A small quadcopter looks ahead through a separate front piece, which carries its camera and closes the gap in both body shells. Heights are above the floor; y runs forward from the craft's middle.
- Camera: base 8 x 8 x 2.6, then a barrel 6.6 wide and 2.2 long, then a lens 4.6 wide and 1.6 long. Its back lies at y = 18.5, its axis at height 11.9. It is put in from behind.
- Gap in the shells: 12 wide at height 20 and y = 18.5, narrowing by 1° above, below and toward the front, from height 6.7 to 23.5.
- The outside continues the shells' skins, which reach y = 27.7 at height 20.
- The lower shell has a slot on each side, open upward, centred on y = 19. They span 14.9 overall, with floors at 8.8. Crush ribs narrow them to 0.9 in thickness and 14.5 in span.
- The upper shell comes down on it at height 23.3.
- The lens must not touch a wall first.
- Yearly need: 100,000.

The camera goes in from behind and looks forward, so I draw this piece along the camera's axis and part the mould at its back. It is ABS, like a body panel, and stands 0.15 mm inside the gap on each side.

The camera's base sits in an 8.3 mm square pocket and its barrel in a 6.9 mm bore, which centre it for gluing. The lens opening starts at 5 mm and flares by 10° a side, to keep the view free. A round bezel ends at y = 26.1, 1.2 mm ahead of the lens, and shields it.

Two ears, 1.0 mm thick and 14.6 mm across, drop into the slots and are 0.1 mm tight on the crush ribs. With the upper shell on its top edge, the nose can't rise, so it needs no screw. Above the camera it is cored out to a 1 mm wall.

The model, in build123d:

```python
"""Nose."""

import functools
import math
from itertools import accumulate
from build123d import *

ROTOR_AT = 33  # each axis from the middle, in x and in y
WALL = 1.0
DRAFT = 1.0
SEAM = 20  # height at which the shells meet
TIP_R = 5.2  # arm tip round each motor
RIM_NOSE = [(0, 27.7, 2.9), (3, 26.6, 2.9), (5.6, 25.2, 2.8), (8.6, 24, 2.5), (12.2, 22.7, 2.1), (16.5, 23.8, 1.8), (20, 25.5, 1.6), (23.4, 27.8, 1.6), (25.9, 30.4, 1.6), (27.6, 34.2, 1.6)]
RIM_WAIST = [(34.2, 27.6, 1.6), (30.4, 26.1, 1.6), (27.5, 23.7, 1.6), (24, 20.3, 1.6), (20.8, 16.9, 1.7), (18, 13.5, 2), (16.2, 10.6, 2.4), (15.9, 8, 2.6), (15.9, 3, 2.6), (15.6, -2.5, 2.5),
             (15.3, -7.3, 2.3), (16, -10.4, 2.1), (18.2, -13.8, 1.9), (21.1, -17.2, 1.7), (24.4, -20.6, 1.6), (27.6, -23.6, 1.6), (30.6, -26, 1.6), (34.2, -27.6, 1.6)]
RIM_TAIL = [(27.6, -34.2, 1.6), (26, -30.2, 1.6), (23.4, -27.4, 1.6), (20, -25.4, 1.7), (16.5, -24.3, 1.9), (12.6, -24, 2.1), (9.7, -25.3, 2.3), (6.4, -27.1, 2.4), (3, -27.7, 2.4), (0, -27.8, 2.4)]
TIP_BEVEL = 1.6
RIM_BREAKS = [4, 13, 24, 38, 47]  # the sides' faces meet beside the nose, at the tips, at the waist and beside the tail
BEVEL = [(0, 0), (1.5, 0.14), (3, 0.62), (4.5, 0.92), (6, 1)]  # distance from the seam, share of the bevel's width
HULL = [(0, 26.2), (3.5, 25), (8.2, 22.6), (12.4, 19.2), (14.1, 14.5), (14.3, 6), (14.2, -6), (14, -16), (12.1, -21.3), (7.5, -24.8), (0, -26.2)]  # right half, nose to tail
HULL_BREAKS = [4, 6, 8]
BELLY = 4
HULL_ROWS = [(18.6, 0), (15.6, 0.1), (12.6, 0.3), (9.6, 0.55), (6.9, 0.95), (5.1, 1.55), (BELLY, 2.5)]  # height, how far the side has come in
NOSE_HALF, NOSE_TOP = 6, 23.5  # height
NOSE_BOTTOM, NOSE_BACK, NOSE_SHELF = 6.7, 18.5, 1.4
NOSE_PLAY, CAMERA_PLAY = 0.15, 0.15  # on each side
EAR_OUT, EAR_T, EAR_Z = 7.3, 1.0, (9, 14.5)
LENS_Z, LENS_OPENING, BEZEL_D, BEZEL_FRONT = 11.9, 5, 7.8, 26.1
CAMERA_W = 8
CAMERA_BASE = 2.6
BARREL_D = 6.6
BARREL_L = 2.2
UPWARD = Vector(0, 0, 1)
UP = (Align.CENTER, Align.CENTER, Align.MIN)


def tan(degrees):
    return math.tan(math.radians(degrees))


def polar(radius, degrees):
    return radius * math.cos(math.radians(degrees)), radius * math.sin(math.radians(degrees))


def pin(d, z0, z1, draft=DRAFT):
    """A round boss or core pin, d across at z0, that widens by its draft toward z1."""
    return Solid.make_cone(d / 2, d / 2 + abs(z1 - z0) * tan(draft), abs(z1 - z0), Plane((0, 0, z0), z_dir=(0, 0, z1 - z0)))


def mirrored(half):
    """The corners of an outline whose right half is given."""
    return [*half, *((-x, y) for x, y in half[::-1])]


def contour(half, z, insets, breaks):
    """The closed, symmetric outline through half (nose to tail) at height z, each point moved in by its inset.
    It is one smooth curve, laid in lengths that meet at the points numbered in breaks."""
    ring = [Vector(p[0], p[1], z) for p in half] + [Vector(-p[0], p[1], z) for p in half[-2:0:-1]]
    after, before = ring[1:] + ring[:1], ring[-1:] + ring[:-1]
    ways = [((b - p).normalized() + (p - a).normalized()).normalized() for a, p, b in zip(before, ring, after)]
    spots = [p + way.cross(UPWARD) * inset for p, way, inset in zip(ring, ways, insets + insets[-2:0:-1])] * 2
    ends = sorted({k % len(ring) for k in (*breaks, *(-k for k in breaks))})
    lengths = []
    for first, last in zip(ends, ends[1:] + [ends[0] + len(ring)]):
        run = [0, *accumulate(((ring * 2)[k + 1] - (ring * 2)[k]).length for k in range(first, last))]
        lengths.append(Edge.make_spline(spots[first:last + 1], [ways[first], ways[last % len(ring)]], parameters=run, scale=False))
    return Wire(lengths)


def rim():
    def tip(sy, angles):
        return [(ROTOR_AT + x, sy * (ROTOR_AT + y), TIP_BEVEL) for x, y in (polar(TIP_R, a) for a in angles)]
    return RIM_NOSE + tip(1, range(135, -46, -30)) + RIM_WAIST + tip(-1, range(-45, 136, 30)) + RIM_TAIL


@functools.cache
def flanks(way, wall):
    """The bevelled sides of the X, above (1) or below (-1) the seam, wall inside the skin."""
    sections = []
    for k, (height, share) in enumerate(BEVEL):
        (h0, s0), (h1, s1) = BEVEL[max(k - 1, 0)], BEVEL[min(k + 1, len(BEVEL) - 1)]
        slope = (s1 - s0) / (h1 - h0)
        sections.append(contour(rim(), SEAM + way * height, [b * share + wall * math.hypot(1, b * slope) for _, _, b in rim()], RIM_BREAKS))
    return Solid.make_loft(sections)


def nose_window(play):
    """The block that the nose takes out of both shells, drafted for all three moulds."""
    half = [(NOSE_HALF - play - abs(z - SEAM) * tan(DRAFT), z) for z in (NOSE_BOTTOM, SEAM, NOSE_TOP - play)]
    with BuildPart() as window:
        with BuildSketch(Plane.XZ.offset(-NOSE_BACK)):
            Polygon(*mirrored(half), align=None)
        extrude(amount=-12, taper=DRAFT)
    return window.part


@functools.cache
def hull(wall):
    """The belly that holds cell and video board, wall inside the skin."""
    sections = []
    for k, (z, inset) in enumerate(HULL_ROWS):
        (z0, i0), (z1, i1) = HULL_ROWS[max(k - 1, 0)], HULL_ROWS[min(k + 1, len(HULL_ROWS) - 1)]
        lean = math.atan2(i1 - i0, z0 - z1)
        sections.append(contour(HULL, z + wall * (1 if z == BELLY else math.sin(lean)), [inset + wall * math.cos(lean)] * len(HULL), HULL_BREAKS))
    return Solid.make_loft(sections)


def nose_form(wall):
    """What the nose takes of both shells' forms, wall inside the skin."""
    with BuildPart() as form:
        add([solid & nose_window(NOSE_PLAY) for solid in (flanks(1, wall), flanks(-1, wall), hull(wall))])
    return form.part


@functools.cache
def make_nose():
    """The chevron at the front, which carries the camera."""
    ahead = Plane((0, NOSE_BACK, LENS_Z), x_dir=(1, 0, 0), z_dir=(0, 1, 0))
    front, step = BEZEL_FRONT - NOSE_BACK, CAMERA_BASE + BARREL_L + 0.1
    with BuildPart() as hollow:
        add(nose_form(WALL))
        split(bisect_by=Plane((0, NOSE_BACK, LENS_Z + CAMERA_W / 2 + NOSE_SHELF), z_dir=(0, -tan(DRAFT), 1)))
        split(bisect_by=Plane((0, NOSE_BACK, NOSE_TOP - NOSE_PLAY - WALL), z_dir=(0, -tan(DRAFT), -1)))
    with BuildPart() as nose:
        add(nose_form(0))
        add(hollow.part, mode=Mode.SUBTRACT)
        with Locations((0, NOSE_BACK + EAR_T / 2, EAR_Z[0])):
            Box(2 * EAR_OUT, EAR_T, EAR_Z[1] - EAR_Z[0], align=UP)
        with Locations(ahead):
            add(pin(BEZEL_D, front, CAMERA_BASE + 1, 3 * DRAFT))
            Box(CAMERA_W + 2 * CAMERA_PLAY, CAMERA_W + 2 * CAMERA_PLAY, CAMERA_BASE, align=UP, mode=Mode.SUBTRACT)
            add(pin(BARREL_D + 2 * CAMERA_PLAY, step, 0), mode=Mode.SUBTRACT)
            add(pin(LENS_OPENING, step, front + 1, 10), mode=Mode.SUBTRACT)
    return nose.part


result = make_nose()
```
